An arm that is swung by hand must stop before its cables wind up. A 6 mm hardened pin turns with it, and this part stands still in the pin's way.

Datum: the turning axis.
- The pin circles at a radius of 80 mm. Allow 175 degrees of turn each way from the point opposite this part.
- The turning foot has a groove here: radius 75 at its bottom, 12 mm high between a flange and a lip. Touch none of them.
- The fixed support is a block 70 wide, from 108 to 138 mm off the axis. Its top is 1 mm above the flange, with two M10 screws through it, 50 apart and 123 mm out.
- A push of 100 N at 1.49 m puts 1.9 kN on the pin's flank.
- Needed: 200 a year.

The angle fixes the tip's width. At 80 mm radius, 5 degrees is 7 mm to the pin's centre; less the pin's 3 mm, that leaves 4 mm on each side, so the tip is 8 mm wide.

A flat plate does the whole job, so I laser-cut it from 10 mm C45 and drill two 11 mm holes. Ten millimetres leaves 1 mm to the flange below and 1 mm to the lip above. The tip ends 77 mm from the axis, 2 mm short of the groove's bottom.

The load acts sideways on a short cantilever. From 85 mm outward the finger flares from 8 to 30 mm at the support. The worst section is where the flare begins: 1,900 N x 5 mm / 107 mm³ = 89 MPa, which leaves C45 a good reserve for a hard swing. The base matches the block, 70 x 30. It is blackened, since paint would chip where the pin strikes.

The model, in CadQuery:

```python
"""Stop finger."""

import cadquery as cq

flange_top = 830
stop_r = 80
finger_bolts, finger_z, stop_half, stop_y = [(-25, -123), (25, -123)], flange_top + 1, 35, (-138, -108)
CLEAR = {3: 3.4, 4: 4.5, 5: 5.5, 6: 6.6, 8: 9, 10: 11, 12: 13}


def upright_edges(x, y):
    """Selects the upright edges at (x, y) and (-x, y)."""
    return cq.selectors.BoxSelector((-x - 1, y - 1, finger_z + 1), (x + 1, y + 1, finger_z + 9))


def make_stop_finger():
    half = [(4, 3 - stop_r), (4, -5 - stop_r), (15, stop_y[1]), (stop_half, stop_y[1]), (stop_half, stop_y[0])]
    return (
        cq.Workplane("XY", origin=(0, 0, finger_z))
        .polyline(half + [(-x, y) for x, y in reversed(half)])
        .close()
        .extrude(10)
        .edges("|Z and (<X or >X)")
        .fillet(3)
        .edges(upright_edges(4, -5 - stop_r))
        .fillet(3)
        .edges(upright_edges(15, stop_y[1]))
        .fillet(5)
        .faces(">Z")
        .workplane(origin=(0, 0, 0))
        .pushPoints(finger_bolts)
        .hole(CLEAR[10])
    )


result = make_stop_finger()
```
